- **Job:** two thin plastic covers, front and rear, meet edge to edge on each flank of a robot. The edges must stay level with each other when a knee presses the seam with 50 N.
- **Covers:** 3 mm ABS with a 0.4 mm gap. The front one stays on while the rear one is taken off backward.
- **Flank line:** the outer skin lies 297 mm from the middle at 200 mm height, 272 at 250, 228 at 320, 198 at 400, 182 at 495 and 178 at 605.
- **Free height:** from 180 mm, above a window strip, to 600 mm, below another panel's tongue.
- **Number:** two per robot, 300 a year; left and right should be the same part.

The seam needs a backing that follows a curved flank, and a flat plate standing in the seam's own plane can have that curve cut into its edge. So I mill it from 6 mm ABS sheet, which bonds well to the ABS cover; a laser would melt the edge and give off hydrogen cyanide.

Its thickness straddles the seam: almost 3 mm is glued behind the front cover's edge, and the rear cover's edge simply rests on the other half, free to slide off. The curved edge sits 0.15 mm inside the skins to leave room for glue.

It runs from 185 to 595 mm and is about 16 mm deep. Taken as a plain 410 mm beam, 50 N at mid-height gives 5,100 Nmm on 250 mm³, or 20 MPa, about half of what ABS bears, without counting the bonded skin. With no features on either face, it turns round to serve the other flank.

The part in CadQuery (millimetres):

```python
"""Seam rib. Bonded into the edge of the front skirt; the rear skirt's edge lies on its other half.

The rib is drawn lying flat: x runs out from the robot's middle, y up from the floor, z through its thickness.
"""

import math
import cadquery as cq

WALL = 3
DRAFT = 1.5  # on the flanks
FOOT_R = 298
ROUND = math.sqrt(0.5)
SKIRT_ROWS = (
    (20, FOOT_R, FOOT_R, ROUND),
    (180, FOOT_R, FOOT_R, ROUND),
    (200, 297, 296, ROUND),
    (222, 290, 285, 0.709),
    (250, 272, 261, 0.716),
    (285, 248, 227, 0.732),
    (320, 228, 194, 0.754),
    (360, 210, 164, 0.782),
    (400, 198, 144, 0.816),
    (445, 188, 133, 0.848),
    (495, 182, 127, 0.875),
    (550, 179, 125, 0.893),
    (605, 178, 125, 0.9),
    (720, 178, 125, 0.9),
)
SEAM_RIB_Z, SEAM_RIB_W, SEAM_RIB_T = (185, 595), 16, 6


def tan(degrees):
    return math.tan(math.radians(degrees))


def even(rows, step=20):
    """Rows at even heights, on curves that pass through the given ones and never overshoot them."""
    rates = [[(v - u) / (b[0] - a[0]) for u, v in zip(a, b)] for a, b in zip(rows, rows[1:])]
    slopes = [rates[0], *([2 * p * q / (p + q) if p * q > 0 else 0 for p, q in zip(a, b)] for a, b in zip(rates, rates[1:])), rates[-1]]
    out = []
    for z in range(rows[0][0], rows[-1][0] + 1, step):
        k = max(i for i in range(len(rows) - 1) if rows[i][0] <= z)
        h = rows[k + 1][0] - rows[k][0]
        t = (z - rows[k][0]) / h
        out.append([(1 + 2 * t) * (1 - t) ** 2 * a + t * (1 - t) ** 2 * h * p + t * t * (3 - 2 * t) * b + t * t * (t - 1) * h * q for a, b, p, q in zip(rows[k], rows[k + 1], slopes[k], slopes[k + 1])])
    return out


def girth(z, half, depth, full, run=20, spans=14):
    """Points at even steps round the front half of the body: two conics, which run on straight past the axle."""
    weight, lean = (2 * full - 1) / (2 - 2 * full), tan(DRAFT) * min(1, 10 * (full - ROUND))
    a, b, c = cq.Vector(0, -depth, z), cq.Vector(half - depth * lean, -depth, z), cq.Vector(half, 0, z)
    fine = [(a * (1 - t) ** 2 + b * (2 * weight * t * (1 - t)) + c * (t * t)) * (1 / (1 + 2 * (weight - 1) * t * (1 - t))) for t in (k / 120 for k in range(121))]
    fine.append(cq.Vector(half + run * tan(DRAFT), run, z))
    way = [0]
    for p, q in zip(fine, fine[1:]):
        way.append(way[-1] + (q - p).Length)
    right = []
    for k in range(1, spans):
        s = way[-1] * k / spans
        i = max(j for j, w in enumerate(way) if w <= s)
        right.append(fine[i] + (fine[i + 1] - fine[i]) * ((s - way[i]) / (way[i + 1] - way[i])))
    right.append(fine[-1])
    return [*(cq.Vector(-p.x, p.y, p.z) for p in right[::-1]), a, *right]


def along(points, k):
    return points[min(k + 1, len(points) - 1)] - points[max(k - 1, 0)]


def hull(wall):
    """The room inside the front skirt, a wall's thickness in from its outside."""
    net = [girth(*row) for row in even(SKIRT_ROWS)]
    sections = []
    for i, ring in enumerate(net):
        normals = [along([r[k] for r in net], i).cross(along(ring, k)).normalized() for k in range(len(ring))]
        points = [p + cq.Vector(n.x, n.y, 0) * (wall / (n.x**2 + n.y**2)) for p, n in zip(ring, normals)]
        spline = cq.Edge.makeSpline(points, parameters=list(range(len(points))))
        sections.append(cq.Wire.assembleEdges([spline, cq.Edge.makeLine(points[-1], points[0])]))
    return cq.Solid.makeLoft(sections)


def flank(wall):
    """The hull's section over the axle, laid flat and as thick as the rib."""
    section = cq.Face.makePlane(2000, 2000, cq.Vector(0, 0, 0), cq.Vector(0, -1, 0)).intersect(hull(wall)).Faces()[0]
    plate = cq.Solid.extrudeLinear(section, cq.Vector(0, -SEAM_RIB_T, 0))
    return cq.Workplane(obj=plate).rotate((0, 0, 0), (1, 0, 0), -90)


result = (
    cq.Workplane("XY", origin=(0, SEAM_RIB_Z[0], 0))
    .box(FOOT_R, SEAM_RIB_Z[1] - SEAM_RIB_Z[0], SEAM_RIB_T, centered=False)
    .intersect(flank(WALL + 0.15))
    .cut(flank(WALL + SEAM_RIB_W))
)
```
